With no current, a mechanic presses this button with a pen to send air to a valve's pilot piston. It is a small valve itself, sliding in a plastic housing. Distances run inward from the housing's face.

1. Bore: 5.4 mm at the mouth, narrowing to 4.7 mm at 19 mm; 4 mm from 20 to 23.2 mm; 3.5 mm from 23.8 to 25.2 mm; then 4.2 mm.
2. The pilot's exhaust enters at 22.6 mm, and supply air, up to 10 bar, at 28 mm.
3. At rest: supply shut, exhaust open to the mouth. Pressed 2.2 mm: mouth shut, supply joined to the exhaust port.
4. O-rings: 2.6 x 0.8 and 2.1 x 0.8.
5. A 1.5 mm pin crosses at 4.55 mm, 2 mm off the axis, and must limit both ends of travel.
6. A 3.4 mm spring of 0.4 mm wire, with its far end seated at 31.3 mm, returns it, with 3.1 N at rest.
7. Easy to see; never pressed by accident.
8. 10,000 a year.

The two rings must seal one at a time. The larger sits at 18.5 mm, outside its 4 mm land at rest, and enters it when pressed. The smaller sits at 24.5 mm, inside the 3.5 mm land, and leaves it. Between them a 2.6 mm waist lets supply air through to the exhaust port.

Each groove leaves 0.65 mm for a 0.8 mm cord, which thins to about 0.78 mm when the ring is stretched onto it: a squeeze of about 17%. Full collars on both sides run with 0.05 mm of gap and keep the ring in place.

Orange acetal slides well and is easy to find. The button is moulded split along its axis. A parting line across a groove would leak, so the valve end is turned afterwards.

The neck is 2.3 mm across and 3.7 mm long: the pin's 1.5 mm plus 2.2 mm of travel. Its two shoulders are the stops. The 5 mm head lies flush with the face, so it takes a pen to press it. A pip at the inner end centres the spring.

The model, in FreeCAD:

```python
"""Button. At rest the supply ring seals in its land, and the pilot exhausts past the vent ring and the head. Pressed with a pen, the vent ring
enters its land and the supply ring leaves its own: supply air runs back through the idle pilot valve to the piston, and none escapes.
The button's z runs inward from its head, which is level with the housing's face at rest. The lands' start, end and ring_at are counted from
a zero 13 mm inside that face, so the face is at BUTTON_X."""

import FreeCAD as App
import Part
from FreeCAD import Vector

TOP_X = -11
BUTTON_HEAD_D = 5
PAD_H = 2
BUTTON_TRAVEL, BUTTON_HEAD, BUTTON_NECK_D, BUTTON_D, BUTTON_WAIST_D, BUTTON_PIP = 2.2, 1.6, 2.3, 3.8, 2.6, (2.4, 0.8)
VENT_LAND = dict(d=4, start=7, end=10.2, ring_at=5.5, root=2.7)  # the rings are squeezed 17%, one at a time
SUPPLY_LAND = dict(d=3.5, start=10.8, end=12.2, ring_at=11.5, root=2.2)
BUTTON_GROOVE, BUTTON_COLLAR, BUTTON_PLAY = 1.1, 0.6, 0.1  # each groove has a full collar on both sides
PIN_D = 1.5
BUTTON_X = TOP_X - PAD_H
BUTTON_NECK_TO = BUTTON_HEAD + BUTTON_TRAVEL + PIN_D
BUTTON_LEN = SUPPLY_LAND["ring_at"] + BUTTON_GROOVE / 2 + BUTTON_COLLAR - BUTTON_X  # to the spring's seat


def turned(steps):
    """A round piece from z = 0, from the (diameter, end z) of its steps."""
    cylinders = []
    z0 = 0
    for d, z1 in steps:
        cylinders.append(Part.makeCylinder(d / 2, z1 - z0, Vector(0, 0, z0)))
        z0 = z1
    return cylinders[0].multiFuse(cylinders[1:]).removeSplitter()


def ring(outside, inside, z0, z1):
    outer = Part.makeCylinder(outside / 2, z1 - z0, Vector(0, 0, z0))
    return outer.cut(Part.makeCylinder(inside / 2, z1 - z0, Vector(0, 0, z0)))


BUTTON_SEALS = [land["ring_at"] - BUTTON_X for land in (VENT_LAND, SUPPLY_LAND)]
BUTTON_SHANK_TO, BUTTON_STEP = (BUTTON_SEALS[0] + s * (BUTTON_GROOVE / 2 + BUTTON_COLLAR) for s in (-1, 1))
BUTTON_HEAD_END = [(BUTTON_HEAD_D, BUTTON_HEAD), (BUTTON_NECK_D, BUTTON_NECK_TO), (BUTTON_D, BUTTON_SHANK_TO)]
BUTTON_VALVE_END = [(VENT_LAND["d"] - BUTTON_PLAY, BUTTON_STEP), (SUPPLY_LAND["d"] - BUTTON_PLAY, BUTTON_LEN),
                    (BUTTON_PIP[0], BUTTON_LEN + BUTTON_PIP[1])]
BUTTON_GROOVES = [(z - BUTTON_GROOVE / 2, z + BUTTON_GROOVE / 2, land["root"]) for z, land in zip(BUTTON_SEALS, (VENT_LAND, SUPPLY_LAND))]
BUTTON_GROOVES += [(BUTTON_STEP, BUTTON_SEALS[1] - BUTTON_GROOVE / 2 - BUTTON_COLLAR, BUTTON_WAIST_D)]

button = turned(BUTTON_HEAD_END + BUTTON_VALVE_END)
for z0, z1, root in BUTTON_GROOVES:
    button = button.cut(ring(BUTTON_HEAD_D, root, z0, z1))

result = button.removeSplitter()
Part.show(result)
```
